- Fixes a rotor arm to the side of an aircraft's body and brings its leads into the arm. Stations come in two mirrored hands.
- Datum: the aircraft's centre, at the arm's height. The arm runs out at 45° to the body's side wall.
- Body: wall 90 mm out, with two ledges 3 mm thick and 37 mm apart, centred on the arm's height and reaching 102 mm out. Both have 4.5 mm holes 96 mm out, at 74 and 104 mm along the wall.
- A screw head 7.6 mm across and 2.2 mm high stands on the lower ledge, 97 mm out and 118 mm along.
- Arm tube: 32 mm outside, inner end 152 mm from the centre, with a notch 2.05 mm wide and 5 mm deep that must stand at the top in one hand and at the bottom in the other.
- Two 3.2 mm leads and one of 1.6 mm arrive along the channel, 96 mm out.
- Load: 90 N upward, 615 mm from the centre.
- 1,200 a year, used outdoors.

The root turns a channel along the wall into a socket at 45°, so it is milled from a 6061 block. Its foot is 36.9 mm high and fills the 37 mm channel. Four M4 threads, two from above and two from below, are 8 mm deep.

The foot is symmetrical in height, so the same part turned upside down serves the other hand. Its outer shoulder is cut square to the arm and clears the neighbouring screw head by 1.1 mm.

The tube is bonded 43 mm deep in a seat of 32.1 mm, which leaves 0.1 mm on the diameter for glue. At the seat's floor the thrust bends the part with 90 × 0.463 = 42 N·m. The ring of 36 x 32.1 mm has a modulus of 1,685 mm³, so it sees 25 MPa. A 2 mm pin, 3 mm from that floor, enters the notch, at the top in one hand and at the bottom in the other, and keeps the tube from turning while the glue cures.

Leads enter by an 8 mm way and leave by a 14 mm bore. A window of 14 x 8 mm in the flank opens the corner where they turn.

CAD program (CadQuery, mm):

```python
"""Arm root."""

import math
import cadquery as cq

GLUE = 0.1  # on the diameter of a bonded tube
LEAD = 0.4  # lead-in chamfers
CAGE_X = 90
LEDGE_X = 102
CHANNEL_H = 37
TUBE_D, SLEEVE_D = 32, 36
ROOT_MOUTH, ROOT_SEAT = 195, 43
ROOT_H, ROOT_Y0, ROOT_Y1 = CHANNEL_H - 0.1, 60, 106
ROOT_SCREW_X, ROOT_SCREW_YS, ROOT_TAP = 96, (74, 104), 8
ROOT_BORE, ROOT_WAY = 14, 8
ROOT_WINDOW, ROOT_WINDOW_R = (14, 8), 131  # in its flank, where the leads turn the corner
DOWEL_HOLE = 2.03
DOWEL_IN = 3


def cos(degrees):
    return math.cos(math.radians(degrees))


SEAT_D = TUBE_D + GLUE
ROOT_DOWEL = DOWEL_IN - ROOT_SEAT


def root_point(x, y):
    """A point of the body's plan, measured from the aircraft's centre, as the root sees it: x along the arm from the socket's mouth, 195 mm out."""
    return (x + y) * cos(45) - ROOT_MOUTH, (y - x) * cos(45)


def root_plan():
    shoulder = root_point(LEDGE_X, ROOT_Y1)
    wall = root_point(CAGE_X, CAGE_X)[0]
    return [root_point(CAGE_X, ROOT_Y0), root_point(LEDGE_X, ROOT_Y0), shoulder, (shoulder[0], ROOT_H / 2), (wall + ROOT_H / 2, ROOT_H / 2)]


wall = cq.Plane(origin=(*root_point(CAGE_X, CAGE_X), 0), xDir=(0, 0, 1), normal=(1, -1, 0))
way = cq.Plane(origin=(*root_point(ROOT_SCREW_X, ROOT_Y0), 0), xDir=(0, 0, 1), normal=(-1, -1, 0))

root = (
    cq.Workplane("YZ")
    .circle(SLEEVE_D / 2)
    .extrude(-ROOT_MOUTH / 2)
    .cut(cq.Workplane(wall).rect(ROOT_MOUTH, ROOT_MOUTH).extrude(-ROOT_MOUTH / 2))
    .union(cq.Workplane("XY").polyline(root_plan()).close().extrude(ROOT_H / 2, both=True))
)
root = root.copyWorkplane(cq.Workplane("YZ")).cskHole(SEAT_D, SEAT_D + 2 * LEAD, 90, ROOT_SEAT)
root = root.cut(cq.Workplane("YZ").circle(ROOT_BORE / 2).extrude(-ROOT_MOUTH / 2))
root = root.cut(cq.Workplane(way).circle(ROOT_WAY / 2).extrude(-(ROOT_SCREW_X - ROOT_Y0)))
root = root.cut(cq.Workplane("XZ").center(ROOT_WINDOW_R - ROOT_MOUTH, 0).slot2D(*ROOT_WINDOW).extrude(SLEEVE_D))

screws = [root_point(ROOT_SCREW_X, y) for y in ROOT_SCREW_YS]
for s in (1, -1):
    face = cq.Workplane("XY", origin=(0, 0, s * ROOT_H / 2))
    root = root.cut(face.pushPoints(screws).circle(2).extrude(-s * ROOT_TAP))
    face = cq.Workplane("XY", origin=(0, 0, s * ROOT_H / 2))
    root = root.cut(face.pushPoints(screws).circle(1.65).extrude(-s * (ROOT_TAP + 2)))

root = root.cut(cq.Workplane("XY").center(ROOT_DOWEL, 0).circle(DOWEL_HOLE / 2).extrude(SLEEVE_D))

result = root
```
